The user pinches this piece and pulls it back to unlock and unplug a mains connector in one movement. Datum: middle of the connector's face, y rearward, z up toward the cord.

It rides on a body 27 mm wide with its top at z 9.3, behind a shoulder 26.6 wide whose rear face is at y 19.8. The body is a shell below z -1.5 and a cover above it, whose front this piece holds down. From y 20 to 31 the shell's rim is bevelled, from x ±12.4 at z -1.5 out to its full width at z -2.8. The body has a groove in each side: floor at x ±12.4, z -7.3 to -4.9, from y 20 to 34.4. It must slide 3.6 mm and stop there against a 100 N pull.

A release post stands out of the body's top: 3.6 wide, rounded in front, y 19.8 to 22.9, up to z 11.5. The collar draws it back, and its spring (3.4 to 6.2 N) returns both. When the connector is plugged in, the post moves back up to 3.7 mm alone, and the collar should stay still.

Overall width is limited to 35 mm. It has to come off by hand for wiring, be easy to spot, and resist ignition. 200,000 a year.

A U-shaped collar gives the fingers two wings to pinch and a web to reach the post. Pinching presses the rails deeper into their grooves, so a hard pull can't unclip it.

It is moulded in red flame-retardant polycarbonate, about 2 mm thick and 31 mm wide. To snap on, each wing springs out up to 0.9 mm over some 15 mm: 1.5 x 2 x 0.9 / 15² = 1.2% strain. The bevel on the shell's rim spreads them, by the rails' lower edges. The lead-in at the wings' tips only guides them over the body, as it ends about 0.2 mm outside the body's sides.

The rails run from y 19.8 to 30.8, which leaves 3.6 mm to the grooves' ends. Each end bears on about 1.7 mm², so 100 N gives 29 MPa.

The window in the web is 3.8 mm wide and runs from y 19.8 to 26.6. Its rounded front edge draws the post; the 3.7 mm left behind the post lets the post move alone.

Four shallow grooves in each wing, at a 3.4 mm pitch, give grip.

CAD program (CadQuery, mm):

```python
"""Release collar."""

from math import radians, tan
import cadquery as cq

DRAFT = 0.6
EDGE_R = 0.3
NOSE_L = 18
FLANGE_W = 26.6
BODY_Y = 19.8
BODY_TOP = 9.3
BODY_R = 3
COLLAR_W, COLLAR_TOP, COLLAR_R, COLLAR_GAP = 31, 11.5, 5.3, 0.2
COLLAR_Y, WEB_END, WING_END, WING_TOP, WING_TIP, WING_R = 18.6, 27.8, 35.2, 3.8, -9, 2.2
GRIPS, GRIP_Y, GRIP_PITCH, GRIP_TOP, GRIP_R, GRIP_DEPTH = 4, 26.9, 3.4, 2, 1.2, 0.3
TIP_L, TIP_TUCK, TIP_LAND, TIP_R, CROWN_R = 1.8, 0.25, 0.7, 10, 100
WINDOW_W, WINDOW_END = 3.8, 26.6
RAIL_X, RAIL_TOP, RAIL_H, RAIL_END = 12.6, -5, 2.2, 30.8
SIDES = (-1, 1)


def across(y):
    """The cross section at y, facing the inlet."""
    return cq.Workplane("XZ", origin=(0, y, 0))


def outline(*corners):
    """A polygon; a corner's third number is its radius."""
    points = [c[:2] for c in corners]
    sketch = cq.Sketch().polygon([*points, points[0]])
    for u, v, *radius in corners:
        if radius:
            sketch = sketch.reset().vertices(cq.selectors.NearestToPointSelector((u, v, 0))).fillet(radius[0])
    return sketch.reset()


def both_sides(*corners):
    """A symmetric polygon from the corners of its right half."""
    return outline(*corners, *[(-u, *rest) for u, *rest in reversed(corners)])


def post_outline(width, end):
    """A D, round toward the face."""
    r = width / 2
    return (
        cq.Workplane("XY", origin=(0, 0, COLLAR_TOP))
        .moveTo(-r, end)
        .lineTo(-r, BODY_Y + r)
        .threePointArc((0, BODY_Y), (r, BODY_Y + r))
        .lineTo(r, end)
        .close()
    )


def collar_room():
    """The room for the body between the wings."""
    section = both_sides(
        (FLANGE_W / 2 + COLLAR_GAP + 0.25, -14),
        (FLANGE_W / 2 + COLLAR_GAP, BODY_TOP + COLLAR_GAP, BODY_R + COLLAR_GAP),
    )
    return across(COLLAR_Y).placeSketch(section).extrude(-WING_END, taper=-DRAFT) if False else (
        across(COLLAR_Y).placeSketch(section).extrude(-WING_END, taper=-DRAFT)
    )


def lean(z):
    return abs(z - GRIP_TOP) * tan(radians(DRAFT))


w, inner, knee = COLLAR_W / 2, FLANGE_W / 2 + COLLAR_GAP, WING_TIP + TIP_L

front = both_sides(
    (w - TIP_TUCK, WING_TIP),
    (w - lean(knee), knee, TIP_R),
    (w, GRIP_TOP, CROWN_R),
    (w - lean(COLLAR_TOP), COLLAR_TOP, COLLAR_R),
)
side = outline(
    (COLLAR_Y + lean(12), 12),
    (COLLAR_Y, GRIP_TOP, CROWN_R),
    (COLLAR_Y + lean(WING_TIP), WING_TIP),
    (WING_END - 0.2, WING_TIP, WING_R),
    (WING_END, WING_TOP, WING_R),
    (WEB_END, WING_TOP, 2),
    (WEB_END - 0.15, 12),
)
collar = (
    across(NOSE_L)
    .placeSketch(front)
    .extrude(-WING_END)
    .intersect(cq.Workplane("YZ").placeSketch(side).extrude(COLLAR_W, both=True))
    .edges()
    .filter(lambda e: abs(e.Center().x) > 1 or e.Center().z > BODY_TOP)
    .fillet(EDGE_R)
    .cut(collar_room())
)

# Lead-in at the wings' tips, and the grip grooves
lead_in = both_sides((w - TIP_TUCK - TIP_LAND, WING_TIP), (inner - 0.5, knee))
collar = collar.cut(across(NOSE_L).placeSketch(lead_in).extrude(-WING_END))
grooves = (
    cq.Workplane("XY", origin=(0, GRIP_Y, GRIP_TOP))
    .rarray(COLLAR_W + 2 * (GRIP_R - GRIP_DEPTH), GRIP_PITCH, 2, GRIPS)
    .circle(GRIP_R)
    .extrude(WING_TIP - GRIP_TOP - 1, taper=-DRAFT)
)
collar = collar.cut(grooves)

# The window is longer than the post, so that plugging in moves the post without the collar
collar = collar.cut(post_outline(WINDOW_W, WINDOW_END).extrude(BODY_TOP - COLLAR_TOP))

# Rails that snap into the shell
for s in SIDES:
    rail = outline(
        (s * (inner + 0.5), RAIL_TOP),
        (s * RAIL_X, RAIL_TOP),
        (s * RAIL_X, RAIL_TOP - RAIL_H, EDGE_R),
        (s * (inner + 0.5), RAIL_TOP - RAIL_H),
    )
    collar = collar.union(across(BODY_Y).placeSketch(rail).extrude(BODY_Y - RAIL_END))

result = collar
```
